Two small shock absorbers stand side by side at each wheel of a rover and need an upper mounting under the frame's side rail. One mounting serves both; 800 a year.

Datum: the rail's underside, midway between the shocks.
- The rail has a slot along it for M5 nuts at any position. The mounting may use 10 mm either side of the slot's middle.
- Shock eyes are centred 13 mm below the rail, at ±38 mm along it. Each turns on a steel sleeve with a 10 mm collar, whose inner end bears on a face at ±25 mm. An M4 screw through the sleeve reaches 7.7 mm past that face.
- The springs' collars, 20 mm across, begin 29 mm below the rail. Screws into the rail are driven from straight below with the shocks in place.
- Each shock pushes up with 43 N at its stop.
- Moving parts come up to 33 mm below the rail.

The sleeves want two faces square to the rail, so the hanger is a flat foot with two lugs, milled in one piece from 6061-T6 bar. The lugs are 6 mm thick and tapped M4 through, with their outer faces at ±25 mm. They end in an 8 mm radius round the thread, 21 mm below the rail.

Each shock pushes 16 mm outside the middle of its lug. That bends the lug with 43 × 16 = 690 N mm, only 7 MPa in a 16 × 6 section. The same moment tips the lug, so the foot runs on behind both shocks and the rail backs it up.

Two M5 screws stand at ±52 mm. The springs reach out to 48, so a 3 mm key still passes beside them. This sets the foot's length of 116 mm. It is 5 mm thick and 16 mm wide, within the 20 allowed.

CAD program (FreeCAD, mm):

```python
"""Shock hanger. z = 0 lies on the side rail's underside, and z points down. The foot runs on behind both shocks, so that the rail backs it up."""

import FreeCAD as App
import Part
from FreeCAD import Vector

PROFILE = 20
POST_Y = 48  # from an axle to each of its two posts
CLEAR = {2.5: 2.9, 3: 3.4, 4: 4.5, 5: 5.5, 6: 6.6}  # clearance holes, ISO 273
LINK_T = 5.6
PLAY = 0.2
BUSH_T = 1
SPACER_L = 5
LINK_OUT = POST_Y - PROFILE / 2 - SPACER_L - PLAY - BUSH_T  # faces, from the axle
LINK_IN = LINK_OUT - LINK_T
CHEEK_OUT = LINK_IN - BUSH_T - PLAY
HANGER_W, HANGER_L, HANGER_T, HANGER_LUG, HANGER_DROP, HANGER_SCREW = 16, 116, 5, 6, 13, 52  # the foot lies under the rail

r = HANGER_W / 2
foot = Part.makeBox(HANGER_W, HANGER_L, HANGER_T, Vector(-r, -HANGER_L / 2, 0))

lugs = []
for y in (-CHEEK_OUT, CHEEK_OUT - HANGER_LUG):
    a, b = Vector(-r, y, 0), Vector(-r, y, HANGER_DROP)
    c, d = Vector(r, y, HANGER_DROP), Vector(r, y, 0)
    profile = Part.Wire([
        Part.makeLine(a, b),
        Part.Arc(b, Vector(0, y, HANGER_DROP + r), c).toShape(),
        Part.makeLine(c, d),
        Part.makeLine(d, a),
    ])
    lugs.append(Part.Face(profile).extrude(Vector(0, HANGER_LUG, 0)))

hanger = foot.multiFuse(lugs).removeSplitter()

hanger = hanger.cut(Part.makeCylinder(4 / 2, HANGER_L, Vector(0, -HANGER_L / 2, HANGER_DROP), Vector(0, 1, 0)))  # M4
for y in (HANGER_SCREW, -HANGER_SCREW):
    hanger = hanger.cut(Part.makeCylinder(CLEAR[5] / 2, HANGER_T + 2, Vector(0, y, -1)))

result = hanger
Part.show(result)
```
